Customers bolt their fixtures to this round faceplate of a motorised turntable. Depths are from its front face, angles from the zero mark.

Requirements:
- 350 mm across, at most 5 kg
- Fixtures: twelve M6 on a 280 mm circle, first at 0°, two 15 mm locating holes on 138 at 0° and 180°, 85 mm centre bore
- Spindle behind: flange face at 17 mm, 170 across; a nose of 99.98 mm reaches forward to 6.2 mm; eight M6 screws from behind on 152, first at 22.5°; two 6 mm pins on 152 at 90° and 270°, standing 8 mm out of the flange
- Fixed housing: front face at 18 mm, with a 324 mm round opening
- An oiled felt strip, 6 wide and 5 thick, on a 338 mm circle, must wipe that face
- Angle readable at the rim every 5°
- 62 kg payload, 100 N m working, 200 peak, 340 if jammed
- Dry dust outside, grease behind; 120 a year

In steel this disc would weigh about 12 kg; in 6061 it weighs about 4, so the 5 kg limit settles the material. It is turned from a sawn disc in two chuckings.

The thickness is 17 mm. Threads of 11 mm then fit from either side without breaking through, and no dust falls through the fixture holes into the gear room. The two through holes for locating pins are backed by the spindle's flange.

A 6 mm lip keeps the 85 mm bore, and behind it a 100 mm recess centres the table on the spindle's nose. The pins only back up the screws, so their holes are 0.2 mm oversize.

The felt's groove is 3.3 mm deep. The strip stands 1.7 mm proud over a 1 mm gap and is squeezed by 0.7. Inside it a rib of 322 mm reaches 3 mm into the housing's opening as a labyrinth. The rim has 72 engraved ticks, with every sixth one longer. The twelve long ticks are all alike, and without figures the scale would show steps of 5° but not which angle the table stands at. So the figures 0, 30 and so on to 330 run clockwise on the front face, one at each long tick, 5 mm high, 0.3 mm deep and inside a 340 mm circle. Against a fixed pointer the reading grows as the table turns anticlockwise. A round fixture of up to 329 mm leaves the figures in sight.

The part in FreeCAD (millimetres):

```python
"""Table."""

import math

import FreeCAD as App
import Part
from FreeCAD import Vector

O, X, Y = Vector(0, 0, 0), Vector(1, 0, 0), Vector(0, 1, 0)
TABLE_D, TABLE_T, BORE_D, TABLE_LIP = 350, 17, 85, 6
FIXTURE_CIRCLE, FIXTURE_COUNT, LOCATING_CIRCLE, LOCATING_D = 280, 12, 138, 15
RIB_INNER_D, RIB_OUTER_D, RIB_Y = 314, 322, 21  # labyrinth
FELT_CIRCLE = 338
FELT_W = 6
FELT_GROOVE = 3.3
TICKS, TICK_D, TICK_DEPTH, TICK_SHORT, TICK_LONG = 72, 1.5, 0.3, 3.5, 5.5  # the rim's scale
FIGURE_CIRCLE, FIGURE_H, FIGURE_W, FIGURE_PITCH, STROKE = 334, 5, 2.8, 3.8, 0.6  # its figures, as deep as the ticks; their middles lie on the circle
NOSE_D = 100
FLANGE_CIRCLE = 152
PITCH = {3: 0.5, 4: 0.7, 5: 0.8, 6: 1, 8: 1.25}
TAP_DRILL = {3: 2.5, 4: 3.3, 5: 4.2, 6: 5, 8: 6.8}
POINT = math.tan(math.radians(31))  # a 118 degree drill point's height over its radius
MOUTH = 0.3  # lead-in of tapped and reamed holes


def turned(rows):
    """A round piece about the y axis from rows of (diameter, place on the axis, chamfer)."""
    points = [Vector(d / 2, s, 0) for d, s in chamfered(rows)]
    return Part.Face(Part.makePolygon(points + points[:1])).revolve(O, Y, 360)


def chamfered(rows):
    """The rows with each chamfered corner made into two."""
    out = []
    for before, row, after in zip(rows[-1:] + rows[:-1], rows, rows[1:] + rows[:1]):
        if len(row) == 2:
            out.append(row)
            continue
        for other in (before, after):
            part = row[2] / math.hypot((other[0] - row[0]) / 2, other[1] - row[1])
            out.append((row[0] + (other[0] - row[0]) * part, row[1] + (other[1] - row[1]) * part))
    return out


def holes(at, way, d, depth, kind="drill", through=False, sink=0):
    """Like holes that enter a face at these points, along way. kind: drill, tap or ream."""
    mouth_d = sink or (d + 2 * MOUTH if kind != "drill" else d)
    rows = [(0, 0), (mouth_d, 0), (d, (mouth_d - d) / 2), (d, depth)]
    drill_d, drill_depth = d, depth
    if kind == "tap":
        drill_d, drill_depth = TAP_DRILL[d], depth + 2.5 * PITCH[d]
        rows += [(drill_d, depth), (drill_d, drill_depth)]
    rows.append((0, drill_depth + (0 if through else POINT * drill_d / 2)))
    tool = turned(rows)
    turn = App.Rotation(Y, way)
    return [tool.transformed(App.Placement(p, turn).toMatrix()) for p in at]


def about_y(d, count, y, first=0):
    """Points on a circle round the table's axis, clockwise from the top."""
    return [Vector(d / 2 * math.sin(a), y, d / 2 * math.cos(a)) for a in (math.radians(first + 360 * k / count) for k in range(count))]


def table_screws_at(y):
    return about_y(FLANGE_CIRCLE, 8, y, 22.5)


def table_dowels_at(y):
    return about_y(FLANGE_CIRCLE, 2, y, 90)


CLOCK = 0.2


def clocking_holes(points, way, depth, through=False):
    return holes(points, way, 6 + CLOCK, depth, through=through, sink=7)


# A digit is made of up to seven strokes: top, upper right, lower right, bottom, lower left, upper left and middle
ACROSS, UP = (FIGURE_W - STROKE) / 2, (FIGURE_H - STROKE) / 2
STROKES = [(0, UP, FIGURE_W, STROKE), (ACROSS, UP / 2, STROKE, UP + STROKE), (ACROSS, -UP / 2, STROKE, UP + STROKE), (0, -UP, FIGURE_W, STROKE),
           (-ACROSS, -UP / 2, STROKE, UP + STROKE), (-ACROSS, UP / 2, STROKE, UP + STROKE), (0, 0, FIGURE_W, STROKE)]  # x, y, width, height
DIGITS = ["012345", "12", "01346", "01236", "1256", "02356", "023456", "012", "0123456", "012356"]  # the strokes of 0 to 9


def figure(number):
    """A figure of the scale, upright in x and z, with its middle at the origin. Its strokes are drawn with square ends; the engraving cutter rounds them."""
    digits = str(number)
    strokes = []
    for k, digit in enumerate(digits):
        for stroke in DIGITS[int(digit)]:
            x, y, width, height = STROKES[int(stroke)]
            x += (k - (len(digits) - 1) / 2) * FIGURE_PITCH
            strokes.append(Part.makeBox(width, TICK_DEPTH, height, Vector(x - width / 2, 0, y - height / 2)))
    return strokes[0].multiFuse(strokes[1:]).removeSplitter()


TABLE_ROWS = [(BORE_D, 0, 1), (TABLE_D, 0, 1), (TABLE_D, TABLE_T, 0.5), (RIB_OUTER_D, TABLE_T), (RIB_OUTER_D, RIB_Y, 0.5), (RIB_INNER_D, RIB_Y, 0.5),
              (RIB_INNER_D, TABLE_T), (NOSE_D, TABLE_T, 0.8), (NOSE_D, TABLE_LIP), (BORE_D, TABLE_LIP, 0.3)]
FIXTURE_HOLES = holes(about_y(FIXTURE_CIRCLE, FIXTURE_COUNT, 0), Y, 6, 11, "tap")
LOCATING_HOLES = holes(about_y(LOCATING_CIRCLE, 2, 0), Y, LOCATING_D, TABLE_T, "ream", True)
TABLE_THREADS = holes(table_screws_at(TABLE_T), -Y, 6, 11, "tap")
TABLE_DOWEL_HOLES = clocking_holes(table_dowels_at(TABLE_T), -Y, 9.5)
TICK_CIRCLE = TABLE_D + TICK_D - 2 * TICK_DEPTH

table = turned(TABLE_ROWS)

# the felt's groove
groove = turned([(FELT_CIRCLE - FELT_W, TABLE_T - FELT_GROOVE), (FELT_CIRCLE + FELT_W, TABLE_T - FELT_GROOVE),
                 (FELT_CIRCLE + FELT_W, TABLE_T), (FELT_CIRCLE - FELT_W, TABLE_T)])
table = table.cut(groove)
table = table.cut(FIXTURE_HOLES + LOCATING_HOLES + TABLE_THREADS + TABLE_DOWEL_HOLES)

ticks = []
for k in range(TICKS):
    length = TICK_LONG if k % (TICKS // FIXTURE_COUNT) == 0 else TICK_SHORT
    tick = Part.makeCylinder(TICK_D / 2, length, Vector(TICK_CIRCLE / 2, 0, 0)).rotated(O, X, -90)
    ticks.append(tick.rotated(O, Y, 360 * k / TICKS))
table = table.cut(ticks)

figures = []
for k in range(FIXTURE_COUNT):  # a figure at each long tick, clockwise from zero at the top
    angle = 360 * k // FIXTURE_COUNT
    figures.append(figure(angle).translated(Vector(0, 0, FIGURE_CIRCLE / 2)).rotated(O, Y, angle))
table = table.cut(figures)

result = table.removeSplitter()
Part.show(result)
```
